Joins a drone's leg to its skid. Both are aluminium tubes 20 mm across with 1.5 mm walls. Set the origin on the skid's axis, with x along the skid and z up the leg. They meet at a right angle, and the whole leg leans 16.5° from upright about the skid.

The leg's tube ends at z = 13. Each tube has a 4.5 mm cross hole parallel to y: the skid's at the origin, the leg's at z = 28. The skid is slid in from its end before the rubber feet go on. These feet, 30 mm across, sit further out along the skid and must be the only things that touch the ground, so that the skid's ends can spring.

A firm landing sends 1.3 kN up through this joint. It sees wet grass, gravel and frost to -20 °C. 400 a year are needed.

Landing squeezes the joint: the skid pushes up, the leg pushes down. The leg's end ring, 87 mm², rests on 2.85 mm of nylon above the skid, and 1,300 / 87 = 15 MPa is about a third of what sintered PA12 bears. It needs no paint and comes out of the powder without supports, crossing bores included.

Both bores are 20.3 mm. The skid's sleeve is 44 mm long; the leg's socket is 29 mm deep. An 8 mm web on each side of the leg braces the corner against rocking along the skid, which a drop test must prove.

The sleeve is cut off 6 mm below the skid's axis. It still wraps past the middle, with a 16 mm opening that a 20 mm tube can't drop through. Even with the lean, its lowest edge stays nearly 6 mm above the ground when the feet rest on it.

M4 bolts pass through 11 mm bosses, 28 mm from face to face, so heads and nuts seat flat.

CAD program (CadQuery, mm):

```python
"""Skid tee. The skid runs along x, the leg along z."""

import cadquery as cq

CLEAR = {2.5: 2.9, 3: 3.4, 4: 4.5, 5: 5.5, 6: 6.6, 8: 9}
LEG_D = 20
TEE_D, TEE_L, TEE_H, TEE_SEAT, TEE_BOLT_Z, TEE_GRIP, TEE_WEB = 27, 44, 42, 13, 28, 28, 8
TEE_UNDER = 6  # the tee is open below, so that only the rubber feet touch down and the skid's ends can spring
PRINT_PLAY = 0.3

bolts = [(0, z) for z in (0, TEE_BOLT_Z)]
web = [(TEE_L / 2 - 1, 0), (TEE_L / 2 - 1, TEE_D / 2 - 1), (LEG_D / 2 + 2, TEE_H - 8)]

tee = (
    cq.Workplane("YZ")
    .circle(TEE_D / 2)
    .extrude(TEE_L / 2, both=True)
    .union(cq.Workplane("XY").circle(TEE_D / 2 - 0.5).extrude(TEE_H))
    .union(
        cq.Workplane("XZ")
        .polyline(web + [(-x, z) for x, z in reversed(web)])
        .close()
        .extrude(TEE_WEB / 2, both=True)
    )
    .union(cq.Workplane("XZ").pushPoints(bolts).circle(5.5).extrude(TEE_GRIP / 2, both=True))
)

under = cq.Workplane("XY", origin=(0, 0, -TEE_UNDER)).rect(2 * TEE_L, 2 * TEE_D).extrude(-TEE_D)
skid_bore = cq.Workplane("YZ").circle((LEG_D + PRINT_PLAY) / 2).extrude(TEE_L, both=True)
leg_bore = (
    cq.Workplane("XY", origin=(0, 0, TEE_H))
    .circle((LEG_D + PRINT_PLAY) / 2)
    .extrude(-(TEE_H - TEE_SEAT))
)
bolt_bores = cq.Workplane("XZ").pushPoints(bolts).circle(CLEAR[4] / 2).extrude(TEE_GRIP, both=True)

result = tee.cut(under).cut(skid_bore).cut(leg_bore).cut(bolt_bores)
```
